- Role: carry the right edge of a measuring machine's stage, and of the cover behind it, above a stone base.
- Datum: x = 0 at the stage's centre line, y = 0 at its front edge, z = 0 at its top.
- Supports: three posts, 24 mm diameter, tops at z = -56, x = 239.5, y = 69, 694 and 924. M8 bolts pass down through them into the stone.
- Stage plate: 15 mm thick, edge at x = 249.7, y = 0 to 544. It needs a 1 mm gap below for levelling. M5 screws pull it down at x = 239.5, y = 24, 189, 354 and 519. It stands on M6 set screws, which push on this part 14 mm behind each of them.
- Rear cover: 1.5 mm sheet, flush with the stage, edge at x = 249.5, y = 544.5 to 973. M4 screws at y = 569, 759 and 949. Its front and rear edges are folded down to z = -20, up to x = 228.
- Room: a lamp passes up to x = 222, pleats start at x = 267, and moving parts pass below z = -57.
- Load: up to 350 N on this side. The part on the stage stands still while measured.
- Yearly need: 150.

Nothing can stand between the first two posts, so the bar must span 625 mm. It uses the full height from post to stage top, 56 mm, and is 36 mm wide, which leaves 7 mm to the lamp and 1 mm to the cover's folds.

In front a step 16 mm deep takes the stage plate and its levelling gap; behind, a step of 1.5 mm takes the cover. A strip 15 mm wide stays at full height outside both, so plate and cover end flush against it.

With 350 N in mid span, taken as simply supported, the stepped section (I = 358,000 mm⁴) sags about 0.07 mm. That is constant during a measurement, so it is allowed.

The M8 heads bear 44 mm below the top, and each bolt clamps 12 mm of bar onto its post. All the screws are on one line.

It is milled from aluminium flat bar, held in a row of vises because of its 973 mm length.

The model, in CadQuery:

```python
"""Right stage bar, in the machine's coordinates: the brief's datum lies at x = -48, y = -414, z = 770."""

import math
import cadquery as cq

AXIS_X = -48
SHEET = 1.5
PITCH = {4: 0.7, 5: 0.8}
CLEARANCE = {8: 9}
COUNTERBORE = {8: 14}
DRILL_POINT = 140
DECK = 770
BASE_TOP = 638
STAGE_HALF, STAGE_Y, STAGE_T, BAR_STRIP = 265, (-414, 130), 15, 15
LEVEL_GAP = 1
BAR_W = 36
BAR_BOTTOM = 714
BAR_END = 559
BAR_LINE = STAGE_HALF - (BAR_W + BAR_STRIP) / 2
POST_Y = (-345, 280, 510)


def block(x0, x1, y0, y1, z0, z1):
    return cq.Workplane(origin=(x0, y0, z0)).box(x1 - x0, y1 - y0, z1 - z0, centered=False)


def tapped(ys, z, d, length, grip):
    """A drilled hole that ends in the drill's point."""
    depth = math.ceil(length - grip + 1.5 * PITCH[d])
    core = (d - PITCH[d]) / 2
    drilled = depth + 2 * PITCH[d]
    point = core / math.tan(math.radians(DRILL_POINT / 2))
    hole = (
        cq.Workplane("XZ")
        .polyline([(0, 0), (d / 2, 0), (d / 2, -depth), (core, -depth), (core, -drilled), (0, -drilled - point)])
        .close()
        .revolve(360, (0, 0), (0, 1))
        .val()
    )
    return (
        cq.Workplane(origin=(AXIS_X + side * BAR_LINE, 0, z))
        .pushPoints([(0, y) for y in ys])
        .eachpoint(lambda place: hole.moved(place))
    )


side = 1

outer, strip, inner = (AXIS_X + side * (STAGE_HALF - inset) for inset in (0, BAR_STRIP, BAR_W))
stage_seat = DECK - STAGE_T - LEVEL_GAP

stage_pocket = (
    block(inner, strip, STAGE_Y[0], STAGE_Y[1] + 8, stage_seat, DECK)
    .edges("|Z and >X and >Y")
    .fillet(7)
)

result = (
    block(inner, outer, STAGE_Y[0], BAR_END, BAR_BOTTOM, DECK)
    .cut(block(inner, strip, STAGE_Y[0], BAR_END, DECK - SHEET, DECK))
    .cut(stage_pocket)
    # post bolts
    .copyWorkplane(cq.Workplane(origin=(AXIS_X + side * BAR_LINE, 0, DECK)))
    .pushPoints([(0, y) for y in POST_Y])
    .cboreHole(CLEARANCE[8], COUNTERBORE[8], DECK - BASE_TOP - 88)
    # stage screws
    .cut(tapped((-390, -225, -60, 105), stage_seat, 5, 20, STAGE_T + LEVEL_GAP - 5.5))
    # rear deck screws
    .cut(tapped((155, 345, 535), DECK - SHEET, 4, 8, SHEET))
)
```
